Needed 200,000 times a year, this crosswise shaft carries one 12-tooth pinion of module 0.5, through which a crown gear winds the spring of a toy robot, both meshes being on that pinion. Measured from the robot's middle plane, the pinion occupies 9.0 to 11.5 mm on the left, and plastic cradles with 1.7 mm slots begin at 12.2 mm and close at 13.65 mm on both sides. The shaft squeezes between an idler's hub, whose end face is 0.97 mm in front of the axis from 2.4 to 8.3 mm on the left, and a motor case 1.02 mm behind it; the pencil's grip slips at 40 N mm, which puts at most 27 N mm on the pinion, or 9 N at each mesh.

Both meshes act on the same pinion, so the shaft carries almost no torque. It has to resist bending and hold the pinion in place.

It is 1.5 mm steel wire, which leaves 0.22 mm to the idler's hub and 0.27 mm to the motor case. If both 9 N forces add up at 10 mm from the middle, the bending moment is 18 × 2.85 × 22.85 / 25.7 = 46 N mm, and the stress 46 / 0.33 = about 140 MPa, which the steel bears.

At 27 mm long it has 0.15 mm of play at each end, and the closed cradles locate it without clips. A collar of 2.5 mm is headed on from 8.5 to 9.0 mm. The pinion is pressed up against it, so nobody has to measure, and the collar begins just outside the idler's hub, which it would otherwise hit. Chamfered ends help the pinion on.

CAD program (build123d, mm):

```python
"""Transfer shaft."""

from functools import cache
from build123d import *

TRANSFER_D = 1.5
TRANSFER_LONG = 27.0
TRANSFER_X = (9.0, 11.5)
STOP_PROUD, STOP_LONG = 0.5, 0.5  # the headed collar, up to which the pinion is pressed


def disc(d, at=(0, 0)):
    return Face(Wire.make_circle(d / 2, Plane((*at, 0))))


def prism(sketch, z0, z1, draft=0):
    """The sketch, true at z0 and extruded to z1; it narrows on the way by the draft."""
    solids = []
    for face in sketch.faces():
        solid = Solid.extrude(Pos(0, 0, z0) * face, (0, 0, z1 - z0))
        if draft:
            sides = [f for f in solid.faces() if f.bounding_box().size.Z > abs(z1 - z0) / 2]
            solid = solid.draft(sides, Plane((0, 0, z0), z_dir=(0, 0, z1 - z0)), draft)
        solids.append(solid)
    return solids[0] if len(solids) == 1 else Compound(solids)


def shaft(d, ends, stop):
    """Wire with chamfered ends, and a collar that begins at stop."""
    with BuildPart() as rod:
        add(prism(disc(d), *ends))
        chamfer(rod.edges().filter_by(GeomType.CIRCLE), 0.2)
        add(prism(disc(d + 2 * STOP_PROUD), stop, stop + STOP_LONG))
    return rod.part


@cache
def make_transfer_shaft():
    return shaft(TRANSFER_D, (-TRANSFER_LONG / 2, TRANSFER_LONG / 2), TRANSFER_X[0] - STOP_LONG)


result = make_transfer_shaft()
```
